A finger's cam swings between two upright plates on the back of the hand; this is the right-hand one. Datum is the cam's pivot, with x toward the wrist and y off the hand. The other plate stands 8 mm away.

Neighbours:
- the pivot's end, 3.98 mm in diameter, at the datum
- a swivel block with M2 threads at (6.5, 7.5) and (20.5, 7.5)
- a sheath block with an M2 thread at (20.5, 56); it pushes forward on the plate's edge at x = 24, from y = 47.5 to 58
- a round spacer, 4.5 mm across and tapped M2, at (-17.5, 57)

A fixed bracket lies under y = 3 from x = 8 rearward. The total height is limited to 70 mm above the pivot.

The sheath's thrust is up to 50 N at y = 52.7, shared by both plates. Mass counts, since it is worn. 25 a year.

All the neighbours lie in one plane, so a flat plate is enough: 1.5 mm 6061, laser-cut, with the holes finished in a jig and then anodised.

The outline is a fan of 63 mm radius, which leaves 2.3 mm of metal beyond the two upper screw holes. A window takes out the middle for lightness and leaves two struts about 7 mm wide. Taken alone, the rear strut sees 25 N at 40 mm above the window's foot: 25 × 40.2 / 12.25 = 82 MPa. The window's corners are rounded to 2 mm.

The rear edge is straight at x = 24, so the sheath block bears on it over its full height and its screw carries no thrust. The sole runs at y = 3 above the bracket. In front of the bracket a tab drops to y = -4.7, to close the metal round the pivot's 4 mm hole.

The screws are countersunk from the outer face. Their heads centre the plate and leave a land of about 0.36 mm.

CAD program (FreeCAD, mm):

```python
"""Right support plate."""

import math

import FreeCAD as App
import Part
from FreeCAD import Vector

PLATE_T = 1.5
FAN_R, FAN_REAR, FAN_SOLE, FAN_FRONT, FAN_FILLET, TAB_FILLET = 63, 24, 3, -21.5, 2, 0.8
TAB_FRONT, TAB_REAR, TAB_SOLE, TAB_TOP = -4.5, 5.5, -4.7, 13
WINDOW_R, WINDOW_REAR, WINDOW_SOLE, WINDOW_FRONT = 51, 17, 12.5, (-10.5, 3.5)
BLOCK_SCREWS = [(6.5, 7.5), (20.5, 7.5)]
SHEATH_SCREW, SPACER_SCREW = (20.5, 56), (-17.5, 57)
PLATE_SCREWS = [*BLOCK_SCREWS, SHEATH_SCREW, SPACER_SCREW]
SPIGOT_D = 4
CLEARANCE = {1.6: 1.8, 2: 2.2, 2.5: 2.7, 3: 3.2}
SINK = 2.24  # head of an ISO 10642 screw, in diameters


def on_arc(r, x):
    return x, math.sqrt(r * r - x * x)


def corners(plate, *points):
    """The plate's upright edges that stand at the points."""
    middles = [Vector(*p, PLATE_T / 2) for p in points]
    return [e for e in plate.Edges if any(e.CenterOfMass.distanceToPoint(m) < 1e-4 for m in middles)]


def arc_topped_prism(points, r):
    """A prism on the polyline, closed by an arc of radius r about the origin."""
    points = [Vector(*p, 0) for p in points]
    arc = Part.Arc(points[-1], Vector(0, r, 0), points[0]).toShape()
    wire = Part.Wire([*Part.makePolygon(points).Edges, arc])
    return Part.Face(wire).extrude(Vector(0, 0, PLATE_T))


def support_plate_blank():
    front, rear = on_arc(FAN_R, FAN_FRONT), on_arc(FAN_R, FAN_REAR)
    window = [on_arc(WINDOW_R, WINDOW_FRONT[0]), (WINDOW_FRONT[1], WINDOW_SOLE), (WINDOW_REAR, WINDOW_SOLE), on_arc(WINDOW_R, WINDOW_REAR)]
    outline = [front, (TAB_FRONT, TAB_TOP), (TAB_FRONT, TAB_SOLE), (TAB_REAR, TAB_SOLE), (TAB_REAR, FAN_SOLE), (FAN_REAR, FAN_SOLE), rear]
    plate = arc_topped_prism(outline, FAN_R).cut(arc_topped_prism(window, WINDOW_R))
    plate = plate.makeFillet(FAN_FILLET, corners(plate, front, *window))
    return plate.makeFillet(TAB_FILLET, corners(plate, (TAB_FRONT, TAB_SOLE), (TAB_REAR, TAB_SOLE), (TAB_REAR, FAN_SOLE), (FAN_REAR, FAN_SOLE)))


def make_left_support_plate():
    plate = support_plate_blank()
    plate = plate.cut(Part.makeCylinder(SPIGOT_D / 2, PLATE_T + 2, Vector(0, 0, -1)))
    sink_r = SINK * 2 / 2
    for x, y in PLATE_SCREWS:
        plate = plate.cut(Part.makeCylinder(CLEARANCE[2] / 2, PLATE_T + 2, Vector(x, y, -1)))
        # 90 degree countersink, as deep as its radius
        plate = plate.cut(Part.makeCone(0, sink_r, sink_r, Vector(x, y, PLATE_T - sink_r)))
    return plate


result = make_left_support_plate().mirror(Vector(0, 0, 0), Vector(0, 0, 1))
Part.show(result)
```
